Inside a dosing pump, this coupling joins a gearmotor to a valve's stem, and also carries a 6 × 3 mm magnet that shows the valve's position and a 4 mm pin that stops it if a switch fails; 300 are needed a year. With heights from the motor plate's top, the motor's 4 mm shaft, with a 0.5 mm flat, ends at 11 mm, two switches 4 mm high sense the magnet from below at 14 mm radius, and the pin runs in a curved slot in the plate at the same radius, opposite the magnet. The stem's tang, 3 mm thick, lies along the line from magnet to pin, 1 mm off centre on the side away from the shaft's flat, and reaches down to 29 mm inside a 13 mm hole in a frame plate that starts at 25 mm; spacers leave room for 40 mm across below that, and the motor gives 0.42 N·m at most.

The magnet and pin need a wide disc, while the frame's hole admits only a slim neck, so the part is a 38 mm flange, 7 mm thick, with an 11.5 mm boss above. The flange leaves about 2 mm of metal outside the magnet's pocket and passes 1 mm over the switches.

I turn it from 6061, which doesn't disturb the magnet's field. The pin is pressed into a reamed 3.97 mm hole; at a stop it takes 0.42 N·m / 14 mm = 30 N. The shaft enters a 4.05 mm bore, and a radial M3 set screw bears on its flat. That screw's thread starts 12 mm from the axis, behind a plain 3.2 mm hole, so a short screw reaches the shaft.

The slot on top is 3.1 mm wide and 5 mm deep, 1 mm off centre like the tang, so the stem can't go in half a turn out. The stem stands on the slot's floor, which sets its height.

The part in CadQuery (millimetres):

```python
"""Valve coupling. Its z = 0 is the flange's underside, 5 mm above the motor plate's top; the constants that end in _z are heights from the bench."""

import math
import cadquery as cq

LEAD_IN = 0.4
foot_h = 7
magnet_d = 6
magnet_h = 3
hall_h = 4
pin_hole = 3.97
chassis_t = 2
leg_h = 20
dosing_base_t = 8
dosing_pillar_len = 92
dosing_base_z = foot_h + chassis_t + leg_h
dosing_top_z = dosing_base_z + dosing_base_t + dosing_pillar_len
valve_stem_d = 8
valve_stem_z = (133, 186)
tang_slot = 3.1
tang_h = 6
tang_off = 1
tang_play = 1
stop_r = 14
valve_plate_t = 3
valve_standoff = 25
valve_magnet_r = 14
valve_plate_z = dosing_top_z - valve_standoff - valve_plate_t

valve_coupling_z, coupling_flange, coupling_flange_h, coupling_thread_r = valve_plate_z + valve_plate_t + hall_h + 1, 38, 7, 12
valve_coupling_h = valve_stem_z[0] + tang_h - tang_play - valve_coupling_z  # the stem stands on the floor of its slot
coupling_post = 11.5
coupling_bore, coupling_bore_h = 4.05, 9
key_way = 3.2
set_screw = 3

# flange and post
coupling = (
    cq.Workplane("XY")
    .circle(coupling_flange / 2)
    .extrude(coupling_flange_h)
    .edges("%CIRCLE")
    .chamfer(LEAD_IN)
    .faces(">Z")
    .workplane(origin=(0, 0, coupling_flange_h))
    .circle(coupling_post / 2)
    .extrude(valve_coupling_h - coupling_flange_h)
    .faces(">Z")
    .edges()
    .chamfer(LEAD_IN)
)

# tang slot
tang_depth = tang_h - tang_play
coupling = coupling.cut(
    cq.Workplane("XY")
    .box(2 * valve_stem_d, tang_slot, tang_depth)
    .translate((0, tang_off, valve_coupling_h - tang_depth / 2))
)

# bore, magnet and stop pin, from beneath
underside = cq.Workplane(cq.Plane(origin=(0, 0, 0), xDir=(1, 0, 0), normal=(0, 0, -1)))
coupling = (
    coupling.copyWorkplane(underside)
    .pushPoints([(0, 0)])
    .cskHole(coupling_bore, coupling_bore + 2 * LEAD_IN, 90, depth=coupling_bore_h)
    .copyWorkplane(underside)
    .pushPoints([(valve_magnet_r, 0)])
    .hole(magnet_d + 0.1, magnet_h)
    .copyWorkplane(underside)
    .pushPoints([(-stop_r, 0)])
    .cskHole(pin_hole, pin_hole + 2 * LEAD_IN, 90, depth=coupling_flange_h)
)

# key way with its drill point, then the set screw's thread into the bore
key_way_cut = (
    cq.Workplane("XY", origin=(0, 0, coupling_flange_h / 2))
    .polyline([
        (0, -coupling_flange / 2),
        (key_way / 2, -coupling_flange / 2),
        (key_way / 2, -coupling_thread_r),
        (0, -coupling_thread_r + key_way / 2 * math.tan(math.radians(31))),
    ])
    .close()
    .revolve(360, (0, 0, 0), (0, 1, 0))
)
set_screw_cut = (
    cq.Workplane("XZ", origin=(0, -coupling_thread_r, coupling_flange_h / 2))
    .circle(set_screw / 2)
    .extrude(-(coupling_thread_r - 1.3))
)

result = coupling.cut(key_way_cut).cut(set_screw_cut)
```
